The screen of a guide robot nods about this shaft, which takes its drive from a gear through a slip clutch set to 4.4 N m. Distances are from the middle of the screen's arm, whose 12 mm wide hub has an 8 mm bore and a 3 mm cross pin at 0. Two bearings, 8 mm bore, have inner rings 12.5 mm across that reach from 13.7 to 20.7 mm on each side. To the left, a loose 5 mm gear starts at 24 mm with a 1 mm lining, 24 mm across, on each face; then come a 3 mm pressure plate keyed by a 2 mm pin, a disc spring 1.3 mm high as set and a 4 mm nut M8 x 1. To the right, an encoder board's face at 27.2 mm reads a magnet, 6 x 2.5 mm. Dry rooms; 1,500 a year.

The arm and both bearings have 8 mm bores, so the shaft is turned to 8 mm. It is 303 stainless, which cuts well and needs no plating on the bearing seats.

The clutch needs a fixed face on the bearing side of the gear. I turn it on the shaft: a flange 24 mm across and 2 mm thick, from 21 to 23 mm. A shoulder of 11 mm diameter and 0.3 mm length stands before it, so that only the bearing's inner ring is touched. Beyond the flange the shaft is 8 mm again up to 39 mm, with a 2 mm pin hole at 31.5 mm for the pressure plate and the thread at the end.

The weakest place is the 3 mm hole for the arm's pin. At 4.4 N m the nominal shear stress there is about 65 MPa, which 303 stands.

The right end stops at 23.5 mm. A seat 2 mm deep leaves the magnet 0.5 mm proud, 3.2 mm from the board's face, with room for the chip between.

CAD program (CadQuery, mm):

```python
"""Tilt shaft. Its flange is one face of the slip clutch, its left end is threaded M8 x 1, and its right end holds the encoder's magnet."""

import cadquery as cq

SPINE = 30
FORK = SPINE + 0.4  # gap between the two plates that hold the bearings; they also straddle the robot's 30 mm square tube, which may measure up to 30.25
BEARING, BEARING_FLANGE = (8, 22, 7), 1.5  # F608
BEARING_OUT = FORK / 2 - BEARING_FLANGE + BEARING[2]
GEAR_W = 5
FLANGE_Z, FLANGE_D, FLANGE_T, LINING_T, SHAFT_ENDS, MAGNET, MAGNET_SEAT = 21, 24, 2, 1, (-23.5, 39), (6, 2.5), 2
GEAR_Z = FLANGE_Z + FLANGE_T + LINING_T
CLUTCH_Z = GEAR_Z + GEAR_W + LINING_T
CLUTCH_T = 3
CLUTCH_PIN = (2, 14)
CROSS_PIN = (3, 20)


def stepped(steps, edge=0.5):
    """(r, z) points up the outside of a turned piece from (diameter, from, to) steps, with both ends chamfered."""
    points = [(d / 2, z) for d, *ends in steps for z in ends]
    (r0, z0), (r1, z1) = points[0], points[-1]
    return [(r0 - edge, z0), (r0, z0 + edge), *points[1:-1], (r1, z1 - edge), (r1 - edge, z1)]


CLUTCH_PIN_Z = CLUTCH_Z + CLUTCH_T / 2
SHAFT_OUTSIDE = stepped([(BEARING[0], SHAFT_ENDS[0], BEARING_OUT), (11, BEARING_OUT, FLANGE_Z), (FLANGE_D, FLANGE_Z, FLANGE_Z + FLANGE_T), (BEARING[0], FLANGE_Z + FLANGE_T, SHAFT_ENDS[1])], 0.5)

shaft = (
    cq.Workplane("XZ")
    .polyline([(0, SHAFT_ENDS[0]), *SHAFT_OUTSIDE, (0, SHAFT_ENDS[1])])
    .close()
    .revolve(360, (0, 0), (0, 1))
)
magnet_seat = cq.Workplane("XY", origin=(0, 0, SHAFT_ENDS[0])).circle(MAGNET[0] / 2 + 0.05).extrude(MAGNET_SEAT)
shaft = shaft.cut(magnet_seat)
for pin, z in ((CROSS_PIN, 0), (CLUTCH_PIN, CLUTCH_PIN_Z)):
    shaft = shaft.cut(cq.Workplane("XZ", origin=(0, 0, z)).circle(pin[0] / 2).extrude(pin[1] / 2, both=True))

result = shaft
```
